Inside a pipette's ABS handle, this part holds the removable tip cone and displays the volume. Heights are from the handle's mouth; x runs backward from the axis.

- It enters from below and stays for good against a downward-facing ledge at 13.5, 0.7 mm wide, round the front and sides. Below the ledge the opening is 22 mm wide, with a front radius of 12.1 mm.
- Above the ledge the room is 20.5 mm wide, narrowing to 19.7 mm at 60.
- An ejector slides behind x = 12.
- The cone has an M16 × 1 male thread from 11.5 to 20. Its 20 mm flange bears upward at 11.5.
- A 13.4 mm disc must pass through during assembly.
- The marking shows through a window 6 mm wide, from 34.5 to 58.5.
- Axial load is 30 N either way.
- Output is 50,000 a year.

ABS matches the handle, so the two can be welded ultrasonically. The part is moulded on an unscrewing core.

A 2 mm flange fills the opening with 0.05 mm of room and stops at x = 11.9, clear of the ejector. A ridge 0.45 mm wide and 0.35 mm high runs round its front and sides; it melts against the ledge. Thrust from the cone goes through the flange into the ledge, and only the downward load relies on the weld.

The thread runs from 12.5 to 21 and engages 7.5 turns. Its crests still leave room for the 13.4 mm disc. A lead-in below starts the cone.

The drum is 19.6 mm across and reaches 60, so it fills the whole window. It is hollow and open at the top, tapering 0.5° outside and in. The wall thins from about 1.7 mm to just under 1 mm at the top, where nothing loads it.

The model, in build123d:

```python
"""Cone holder."""

from math import radians, sqrt, tan
from build123d import *

draft = 0.5
lean = tan(radians(draft))
grip_r, grip_half, grip_back, flank = 13.6, 12.5, 21.4, 19.5
wall = 1.4
cone_thread = 16
cone_top = 20
drum_d, drum_top = 19.6, 60
holder_x = 11.9
holder_z = 11.5
holder_flange = 2
weld_z = holder_z + holder_flange
director_w, director_h = 0.45, 0.35  # the ridge that melts in the ultrasonic weld


def level(z):
    return Plane.XY.offset(z)


def outline(*points, plane=Plane.XZ):
    """A closed profile; on the XZ plane its points are (radius, height), and a third number rounds that corner."""
    with BuildSketch(plane) as sketch:
        with BuildLine():
            Polyline(*[p[:2] for p in points], close=True)
        make_face()
        for x, y, radius in [p for p in points if len(p) == 3]:
            fillet(sketch.vertices().sort_by_distance((x, y, 0))[0], radius)
    return sketch.sketch


def grip_section(inset=0.0, x0=-50, x1=50):
    """The grip: round in front, two flats, two flanks and a crowned back; the part from x0 to x1."""
    r, half, back, a = grip_r - inset, grip_half - inset, grip_back - inset, radians(flank)
    front = -sqrt(r**2 - half**2)
    rear = sqrt(grip_r**2 - grip_half**2) - inset * tan(a / 2)
    heel = back - 0.3
    heel_y = half - (heel - rear) * tan(a)
    with BuildSketch() as sketch:
        with BuildLine():
            ThreePointArc((front, half), (-r, 0), (front, -half))
            Polyline((front, -half), (rear, -half), (heel, -heel_y))
            ThreePointArc((heel, -heel_y), (back, 0), (heel, heel_y))
            Polyline((heel, heel_y), (rear, half), (front, half))
        make_face()
        fillet(sketch.vertices().group_by(Axis.X)[-1], max(3.5 - inset, 0.8))
        with Locations(((x0 + x1) / 2, 0)):
            Rectangle(x1 - x0, 50, mode=Mode.INTERSECT)
    return sketch.sketch


r, thread_r, inset = drum_d / 2, cone_thread / 2, wall + lean * holder_z + 0.05
with BuildPart() as holder:
    with BuildSketch(level(holder_z)):  # flange
        add(grip_section(inset, x1=holder_x))
    extrude(amount=holder_flange, taper=draft)
    with BuildSketch(level(weld_z)):  # energy director
        add(grip_section(inset + 0.15, x1=holder_x - 1))
        add(grip_section(inset + 0.15 + director_w), mode=Mode.SUBTRACT)
    extrude(amount=director_h, taper=30)
    revolve(outline((0, weld_z), (r + 0.3, weld_z), (r, weld_z + 0.3, 0.5), (r - lean * (drum_top - weld_z), drum_top), (0, drum_top)), Axis.Z)
    revolve(outline((0, holder_z), (thread_r + 0.6, holder_z), (thread_r, holder_z + 1), (thread_r, cone_top + 1), (thread_r + 0.1, cone_top + 1),
                    (thread_r + 0.1 + lean * (drum_top - cone_top), drum_top), (0, drum_top)), Axis.Z, mode=Mode.SUBTRACT)

result = holder.part
```
